A spray nozzle makes its mist with a vibrating piezo disc. Water stands behind the disc; its edge and its wires must stay dry. The seal also holds the disc in place, and must let it vibrate.

Depths in mm from the cap's inner face, on which the disc lies:

- Piezo disc: 12 across, 1 thick. A nose on its front, 6.7 across, sits in a 7 mm hole in the cap.
- Cap: bore 16.1 wide at the seal.
- Nozzle body: flat end at 2.5, with a round water chamber 9 across. Screws draw it to that depth.
- Wires: a twin lead, 1.7 wide, leaves the disc's edge on one side.
- Water: 0.3 bar at most.
- Quantity: 120,000 a year.

Silicone is soft enough to hold the piezo disc without clamping it hard. The seal is a cup, 14.4 mm across, that goes over the disc's edge. It stands clear of the cap's bore, so it can't centre the disc: the disc's nose does that, and the disc centres the seal.

Behind the disc it is 2 mm thick, where the nozzle body leaves 1.5 mm. That 25% squeeze makes the joint on both faces. The 8.5 mm opening lies just inside the 9 mm chamber, so the whole rim of the chamber bears on rubber.

A notch 2.2 mm wide lets the lead out. It is only as deep as the piezo disc is thick, and so stays on the dry side. The mould parts at the outer rim, which keeps flash off the sealing faces.

The model, in CadQuery:

```python
"""Atomiser seal."""

import cadquery as cq

ATOMISER_D = 12
ATOMISER_T = 1
SEAL_D = 14.4
SEAL_BORE = 8.5
SEAL_T = 2
LEAD_D = 2.2


def make_atomiser_seal():
    seal = (
        cq.Workplane("XY")
        .circle(SEAL_D / 2)
        .extrude(ATOMISER_T + SEAL_T)
        .cut(cq.Workplane("XY").circle(ATOMISER_D / 2).extrude(ATOMISER_T))
        .cut(cq.Workplane("XY").circle(SEAL_BORE / 2).extrude(ATOMISER_T + SEAL_T))
    )
    y0 = ATOMISER_D / 2 - 1
    leads = (
        cq.Workplane("XY")
        .box(LEAD_D, SEAL_D - y0, ATOMISER_T, centered=(True, False, False))
        .translate((0, y0, 0))
    )
    return seal.cut(leads)  # for the leads, on the dry side


result = make_atomiser_seal()
```
